- Upper plate of a folding two-blade propeller; holds the blades down and steadies their pivots. Datum: rotor axis and the plate's underside.
- Pivots: steel bushes, 9.96 mm, 30 mm either side of the axis. They reach 2 mm above the datum and are tapped M5 from the top.
- Four posts, 7 mm, end at the datum on a 23 mm circle, at 45 degrees to the blade line; M3 screws pass through them.
- A 28 mm plastic washer lies on each blade, 0.3 mm below the datum.
- Blades must not flop when the rotor stands still. A 13 x 2 mm O-ring round each pivot is available for that.
- Shares a 1.7 kN outward pull per blade with the plate below.
- Wet, dusty. 1,600 a year.

If only the lower plate held the bushes, they would tilt under the blades' pull. So this plate steadies their upper ends too: each sits 2 mm deep in a 10 mm recess, and an M5 bolt through a 5.5 mm hole draws the plate down on to it. The recess takes the side load, not the bolt.

Round each recess is a groove 13 to 18 mm in diameter and 1.4 mm deep. With the 0.3 mm gap that leaves 1.7 mm for a 2 mm O-ring, a squeeze of 15%, which drags on the washer and holds the blade where it is put.

Above the groove 2.6 mm of the 4 mm plate remains. I mill it from 7075-T6 for strength at that thickness. The ends are rounded at 14 mm about the pivots, so the washers are covered. There is no hole in the middle.

The model, in FreeCAD:

```python
"""Hub cap."""

import math
import FreeCAD as App
import Part
from FreeCAD import Vector

CLEAR = {3: 3.4, 4: 4.5, 5: 5.5, 6: 6.6}
HUB_CAP_T = 4
HUB_W = 36
HUB_END_R = 14
HUB_SCREW_R, BLADE_PIVOT = 11.5, 30
BUSH_D = 10
BUSH_PILOT = 2
DRAG_GROOVE = (6.5, 9)
DRAG_GROOVE_DEPTH = 1.4


def sin(a):
    return math.sin(math.radians(a))


def cos(a):
    return math.cos(math.radians(a))


def turn(x, y, angle):
    return x * cos(angle) - y * sin(angle), x * sin(angle) + y * cos(angle)


def ring_of(r, count, start=0):
    return [turn(r, 0, start + 360 * k / count) for k in range(count)]


def rod(d, start, end):
    """A round boss or hole from one point to another."""
    way = Vector(*end) - Vector(*start)
    return Part.makeCylinder(d / 2, way.Length, Vector(*start), way)


BLADE_PIVOTS = [(BLADE_PIVOT, 0), (-BLADE_PIVOT, 0)]
HUB_SCREWS = ring_of(HUB_SCREW_R, 4, 45)


def hub_sketch():
    lean = math.degrees(math.asin((HUB_W / 2 - HUB_END_R) / BLADE_PIVOT))
    # Points where the straight flanks touch the middle and end arcs
    mid_x, mid_y = HUB_W / 2 * sin(lean), HUB_W / 2 * cos(lean)
    end_x, end_y = BLADE_PIVOT + HUB_END_R * sin(lean), HUB_END_R * cos(lean)
    end = BLADE_PIVOT + HUB_END_R
    arcs = [
        (Vector(end_x, -end_y, 0), Vector(end, 0, 0), Vector(end_x, end_y, 0)),
        (Vector(mid_x, mid_y, 0), Vector(0, HUB_W / 2, 0), Vector(-mid_x, mid_y, 0)),
        (Vector(-end_x, end_y, 0), Vector(-end, 0, 0), Vector(-end_x, -end_y, 0)),
        (Vector(-mid_x, -mid_y, 0), Vector(0, -HUB_W / 2, 0), Vector(mid_x, -mid_y, 0)),
    ]
    edges = []
    for this, following in zip(arcs, arcs[1:] + arcs[:1]):
        edges.append(Part.Arc(*this).toShape())
        edges.append(Part.LineSegment(this[-1], following[0]).toShape())
    return Part.Face(Part.Wire(edges))


inner, outer = DRAG_GROOVE
part = hub_sketch().extrude(Vector(0, 0, HUB_CAP_T))
for x, y in HUB_SCREWS:
    part = part.cut(rod(CLEAR[3], (x, y, 0), (x, y, HUB_CAP_T)))
for x, y in BLADE_PIVOTS:
    part = part.cut(rod(CLEAR[5], (x, y, 0), (x, y, HUB_CAP_T)))
    part = part.cut(rod(BUSH_D, (x, y, 0), (x, y, BUSH_PILOT)))
    groove = rod(2 * outer, (x, y, 0), (x, y, DRAG_GROOVE_DEPTH))
    groove = groove.cut(rod(2 * inner, (x, y, 0), (x, y, DRAG_GROOVE_DEPTH)))
    part = part.cut(groove)

result = part.removeSplitter()
Part.show(result)
```
